We need the base of a floor-standing robot, 1,500 a year. Datum: floor level on the swivel axis, x forward.

- Floor: eight M20 anchors at (±250, ±160) and (±210, ±210); 20 mm dowels at (−150, −228) and (150, 228).
- Swivel reducer: 330 mm face at z = 200 with a 130 mm spigot; twelve M16 threads on a 280 mm circle, in fours 15° apart, centred on 0°, 120° and 240°; 10 mm locating pin at 278°. Cables rise through its middle.
- Connector panel 420 × 168 at x = −450, z = 104, opening 370 × 120, ten M6 screws at y = 0, ±100 and ±201, 75 above and below its middle. Hatch opening 150 × 84 at x = 280, z = 110, four M6 screws at y = ±88, 53 above and below its middle.
- M8 earth screw on the foot at (−150, 228). A spare 25 mm cable inlet in each side of the connector box at x = −385, z = 104. A 6 mm hole for the zero gauge in the right side at x = 0, z = 160.
- Stop lever: 40 mm pivot pin at x = −405, lever underside at z = 231. Two crush cups seat at (−345, ±151, 241.5) and push outward, 34° rearward of sideways, with 180 kN. One M8 screw holds each.

Loads: 12 kN·m tilting, 7.8 kN·m about the axis. Dusty hall.

The base is a stiff hollow box with many faces at different heights, so I cast it in ductile iron. At 1,500 a year a sand mould with one core pays. The core leaves the underside open, and the M16 screws go up into the reducer from there.

Walls are 16 to 21 mm. The deck under the reducer is 30 mm thick at the screw heads, and a 130 mm bore, 8 mm deep, centres the spigot. The cables pass through the 124 mm opening below it.

The foot is 30 mm thick at the anchors. Tilting sideways, the worst anchor sees 12,000 × 0.21 / 0.279 m² = 9 kN. But the arm swivels, and a diagonal tilt is worse: an anchor at (±210, ±210) then sees up to 12,000 × √((0.21 / 0.426)² + (0.21 / 0.279)²) = 10.8 kN, which is the load to choose the anchors for.

The stop sets the rear. The connector box has a 38 mm roof, and shoulders run from it into the round body to carry the cups' 180 kN. Sloping abutments back the cups. The pivot pin is pressed 54 mm deep into a boss about 100 mm wide.

Both windows have a rebate for a foam gasket. Machined faces carry 3 mm of stock, and the sides have 1.5° of draft. On the panel and hatch faces the draft leaves about 5 mm of stock at the bottom but only 1 mm at the top, which may not clean up: the pattern must stand 2 mm further out on these two faces.

The model, in CadQuery:

```python
"""Base."""

import math
import cadquery as cq

X_OF = {"+X": (0, 1, 0), "-X": (0, -1, 0), "+Y": (1, 0, 0), "-Y": (1, 0, 0), "+Z": (1, 0, 0), "-Z": (1, 0, 0)}


def facing(way, x=0, y=0, z=0):
    """A work plane through x, y, z that looks the given way."""
    return cq.Plane((x, y, z), X_OF[way], tuple(int(way[0] + "1") * (axis == way[1]) for axis in "XYZ"))


def polar(r, angle):
    return r * math.cos(math.radians(angle)), r * math.sin(math.radians(angle))


def turned(x, y, angle):
    """The vector x, y, turned about Z."""
    c, s = polar(1, angle)
    return cq.Vector(x * c - y * s, x * s + y * c, 0)


def clusters(each, pcd, step):
    """Three groups of bolts, between a reducer's three crankshafts."""
    return tuple(polar(pcd / 2, middle + step * (k - (each - 1) / 2)) for middle in (60, 180, 300) for k in range(each))


def grid(xs, ys):
    return tuple((x, y) for x in xs for y in ys)


def grown(size, by):
    length, width, r = size
    return length + 2 * by, width + 2 * by, r + by


def pilot(d):
    """A bore too large for the boring head: it is milled, with room for the mill's tolerance."""
    return round(1.0006 * d, 1)


DRAFT = 1.5
STOCK = 3
DOWEL, DOWEL_ANGLE, ZERO_HOLE = (10, 20), 98, (6, 8)
TOOLING_D, TOOLING_SINK = 8.5, (18, 6)
PITCH = {3: 0.5, 4: 0.7, 5: 0.8, 6: 1, 8: 1.25, 10: 1.5, 12: 1.75, 16: 2}
TAP_DRILL = {3: 2.5, 4: 3.3, 5: 4.2, 6: 5, 8: 6.8, 10: 8.5, 12: 10.2, 16: 14}
CLEAR = {3: 3.4, 4: 4.5, 5: 5.5, 6: 6.6, 8: 9, 10: 11, 12: 13.5, 16: 17.5}
SPIGOT, CARRIER_BOLTS, DOWEL_CIRCLE = 130, clusters(4, 280, 15), 280
SWIVEL_RANGE, OVERRUN = 180, 1.5
STOP_D = 40
STOP_DEEP = 54
STOP_BOSS = 96
STOP_Z = 231
DOG_D = 56
DOG_X = 264
LEVER_X = -405
LEVER_W = 56
CUP_D = 54
CUP_L = 78
CUP_REACH = 104
CUP_LEAD = 8
CUP_Z = 241.5
ABUTMENT = (76, 76, 10)
DOG_END = cq.Vector(*polar(DOG_X, SWIVEL_RANGE + OVERRUN), 0) - cq.Vector(LEVER_X, 0, 0)
LEVER_SWING = math.degrees(math.asin((DOG_D + LEVER_W) / 2 / DOG_END.Length) - math.atan2(DOG_END.y, DOG_END.x))
CUP_AIM = LEVER_SWING + CUP_LEAD + 90  # square to the lever when it is half folded
CUP_FOOT = turned(CUP_REACH, LEVER_W / 2, LEVER_SWING) + turned(CUP_L, -CUP_D / 2, CUP_AIM) + cq.Vector(LEVER_X, 0, 0)
ABUTMENTS = [cq.Plane((CUP_FOOT.x, side * CUP_FOOT.y, CUP_Z), (*polar(1, side * CUP_AIM), 0), (0, 0, 1)) for side in (-1, 1)]
CUP_SEATS = [cq.Plane(at.origin, at.yDir, at.zDir * math.tan(math.radians(DRAFT)) - at.xDir) for at in ABUTMENTS]
BASE_R, BASE_TOP, BASE_REAR, BASE_FRONT, FOOT_X, FOOT_Y, FOOT_H, BASE_WALL, DECK_Z = 242, 200, -450, 280, 295, 250, 30, 16, 168
BOX_L, BOX_W, BOX_H, BOX_ROOF, NECK_W, NOSE_W = 135, 490, 206, 38, 250, 246
BOX_SHOULDER = ((-380, 220), (-340, 220), (-262, 120), (-200, 120))  # carries the stop's load from the connector box into the base
PANEL_Z = 104
PANEL_WINDOW = (370, 120, 12)
HATCH_WINDOW = (150, 84, 12)
GASKET_W = 8
REBATE = 3.5
BASE_TOOLING = grid((-266, 266), (-220, 220))
PANEL_SCREWS, HATCH_SCREWS = grid((-201, -100, 0, 100, 201), (-75, 75)), grid((-88, 88), (-53, 53))
PANEL, HATCH = facing("-X", BASE_REAR, 0, PANEL_Z), facing("+X", BASE_FRONT, 0, PANEL_Z + 6)
INLET_D = 25
INLET_X = -385
INLETS = [cq.Plane((INLET_X, side * (BOX_W / 2 - (PANEL_Z + STOCK) * math.tan(math.radians(DRAFT))), PANEL_Z), (1, 0, 0), (0, *polar(1, 90 - side * (90 - DRAFT)))) for side in (-1, 1)]


def oblong(plane, length, width, r, at=(0, 0)):
    sketch = cq.Sketch().rect(length, width).vertices().fillet(r)
    return cq.Workplane(plane).center(*at).placeSketch(sketch)


def disc(plane, d, at=(0, 0)):
    return cq.Workplane(plane).center(*at).circle(d / 2)


def drafted(profile, up, r_up=0):
    """A body drawn up from a profile in the parting, with draft and a rounded rim."""
    body = profile.extrude(up, taper=DRAFT)
    return body.faces(">Z").edges().fillet(r_up) if r_up else body


def window(plane, size, deep):
    """An oblong opening that reaches deep to both sides of its plane."""
    back = cq.Plane(plane.toWorldCoords((0, 0, -deep)), plane.xDir, plane.zDir)
    return oblong(back, *size).extrude(2 * deep)


def flat(plane, length, width, high):
    """The room above a machined oblong face."""
    return oblong(plane, length, width, 10).extrude(high)


def seat(plane, d, high):
    """The room above a machined round floor."""
    return disc(plane, d).extrude(high)


def holes(plane, points, d, depth, kind="plain", through=True, sink=None):
    """The room of holes below their plane: counterbore, thread or bore, and the drill's point."""
    # kind: plain, tapped, reamed; sink: counterbore d, depth
    r = d / 2
    corners = [(0, 8), (sink[0] / 2, 8), (sink[0] / 2, -sink[1]), (r, -sink[1])] if sink else [(0, 0.5), (r, 0.5)]
    if through:
        corners += [(r, -depth - 0.5), (0, -depth - 0.5)]
    else:
        core = (TAP_DRILL[d] if kind == "tapped" else d - 0.3 * (kind == "reamed")) / 2
        deep = depth + {"plain": 0, "tapped": 3 * PITCH.get(d, 0), "reamed": 1}[kind]  # how deep the drill's full diameter goes
        corners += [(r, -depth)]
        if core < r:
            corners += [(core, -depth), (core, -deep)]
        corners += [(0, -deep - core * math.tan(math.radians(31 if kind == "plain" else 20)))]
    form = cq.Workplane("XZ").polyline(corners).close().revolve(360, (0, 0, 0), (0, 1, 0)).val()
    return cq.Workplane(plane).pushPoints(points).eachpoint(lambda loc: form.moved(loc), True)


def abutment(plane):
    """Backs a stop cup, and slopes away to the connector box's roof."""
    length, width, r = ABUTMENT
    foot, top = -STOCK - CUP_Z, CUP_D / 2 + 2
    side = (
        cq.Workplane("XZ", origin=(0, width, 0))
        .polyline([(-5, foot), (length + 5, foot), (length + 5, -top), (24, top), (-5, top)])
        .close()
        .extrude(2 * width)
        .edges(cq.selectors.NearestToPointSelector((24, 0, top)))
        .fillet(24)
    )
    at = (length / 2 + foot * math.tan(math.radians(DRAFT)), 0)
    block = drafted(oblong(facing("+Z", z=foot), length, width, r, at), top - foot).intersect(side)
    return cq.Workplane(obj=block.val().moved(cq.Location(plane)))


def base_skin():
    floor = facing("+Z", z=-STOCK)
    corners = [(x, side * y) for side in (-1, 1) for x, y in BOX_SHOULDER[::-side]]
    shoulder = cq.Sketch().polygon([*corners, corners[0]]).vertices().fillet(24)
    body = (
        drafted(disc(floor, 2 * BASE_R + 10), BASE_TOP - 2, r_up=18)
        .union(drafted(oblong(floor, 300, NECK_W, 20, (-250, 0)), BASE_TOP - 10, r_up=16))
        .union(drafted(oblong(floor, BOX_L + 6, BOX_W, 26, (BASE_REAR - 3 + BOX_L / 2, 0)), BOX_H + STOCK, r_up=14))
        .union(drafted(cq.Workplane(floor).placeSketch(shoulder), BOX_H + STOCK, r_up=14))
        .union(drafted(oblong(floor, 200, NOSE_W, 18, (BASE_FRONT - 94, 0)), BASE_TOP - 6, r_up=12))
        .union(drafted(oblong(floor, 2 * FOOT_X, 2 * FOOT_Y, 40), FOOT_H + 2 * STOCK, r_up=6))
        .union(drafted(disc(facing("+Z", z=BASE_TOP - 10), 350), 10 + STOCK))
        .union(drafted(disc(facing("+Z", z=BOX_H - BOX_ROOF), STOP_BOSS + 4, (LEVER_X, 0)), STOP_Z + STOCK - BOX_H + BOX_ROOF))
    )
    for plane in ABUTMENTS:
        body = body.union(abutment(plane))
    for way, x in (("-X", BASE_REAR), ("+X", BASE_FRONT)):
        body = body.cut(oblong(facing(way, x, 0, 170 if x > 0 else 120), 2 * FOOT_Y, 270, 1).extrude(10))
    return body


def base_room():
    floor = facing("+Z", z=-STOCK - 1)
    room = (
        drafted(disc(floor, 2 * (BASE_R - BASE_WALL) + 8), DECK_Z + STOCK + 1, r_up=14)
        .union(drafted(oblong(floor, 610, NECK_W - 2 * BASE_WALL - 6, 12, (-42, 0)), DECK_Z - 2, r_up=10))
        .union(drafted(oblong(floor, BOX_L - 2 * BASE_WALL, BOX_W - 2 * BASE_WALL, 14, (BASE_REAR + BOX_L / 2, 0)), BOX_H - BOX_ROOF + STOCK + 1, r_up=8))
    )
    for plane, size in ((PANEL, PANEL_WINDOW), (HATCH, HATCH_WINDOW)):
        room = room.union(window(plane, size, 30))
        room = room.union(window(plane, grown(size, GASKET_W + 0.5), REBATE))
    return room.union(disc(facing("+Z", z=DECK_Z - 10), SPIGOT - 2 * STOCK).extrude(BASE_TOP - DECK_Z + 20))


BASE_CUTS = {
    "foot": flat(facing("-Z", (BASE_REAR + FOOT_X) / 2), FOOT_X - BASE_REAR + 10, 2 * FOOT_Y + 10, STOCK + 1),
    "carrier face": seat(facing("+Z", z=BASE_TOP), 370, STOCK + 1),
    "pilot bore": seat(facing("+Z", z=BASE_TOP - 8), pilot(SPIGOT), 8),
    "anchors": holes(facing("+Z", z=FOOT_H + STOCK), grid((-250, 250), (-160, 160)) + grid((-210, 210), (-210, 210)), 22, FOOT_H + STOCK, sink=(42, STOCK)),
    "dowels": holes(facing("-Z"), ((-150, 228), (150, -228)), 20, FOOT_H + STOCK, "reamed"),
    "carrier bolts": holes(facing("-Z", z=DECK_Z), tuple((-x, y) for x, y in CARRIER_BOLTS), CLEAR[16], BASE_TOP - DECK_Z, sink=(28, 2)),
    "tooling holes": holes(facing("+Z", z=FOOT_H + STOCK), BASE_TOOLING, TOOLING_D, FOOT_H + 2 * STOCK),
    "tooling sinks": holes(facing("-Z"), BASE_TOOLING, *TOOLING_SINK, through=False),
    "earth bolt": holes(facing("+Z", z=FOOT_H + STOCK), ((-150, 228),), 8, 15, "tapped", False),
    "panel screws": holes(PANEL, PANEL_SCREWS, 6, 10, "tapped", False),
    "hatch screws": holes(HATCH, HATCH_SCREWS, 6, 11, "tapped", False),
    # for the diamond pin that clocks a reducer's carrier on its pilot
    "carrier dowel": holes(facing("+Z", z=BASE_TOP), (polar(DOWEL_CIRCLE / 2, 180 + DOWEL_ANGLE),), DOWEL[0], DOWEL[1] / 2 + 0.5, "reamed", False),
    "stop face": seat(facing("+Z", LEVER_X, 0, STOP_Z), STOP_BOSS + 12, STOCK + 1),
    "stop bore": seat(facing("+Z", LEVER_X, 0, STOP_Z - STOP_DEEP), STOP_D, STOP_DEEP),
    **{f"cup thread {k}": holes(plane, ((0, 0),), 8, 14, "tapped", False) for k, plane in enumerate(CUP_SEATS, 1)},
    **{f"inlet {k}": holes(plane, ((0, 0),), INLET_D, BASE_WALL + 1) for k, plane in enumerate(INLETS, 1)},
    # one of the two holes that a gauge bridges when their axis stands at zero
    "zero hole": holes(facing("-Y", 0, -BASE_R - 1, 160), ((0, 0),), *ZERO_HOLE, through=False),
}

result = base_skin().cut(base_room())
for tool in BASE_CUTS.values():
    result = result.cut(tool)
```
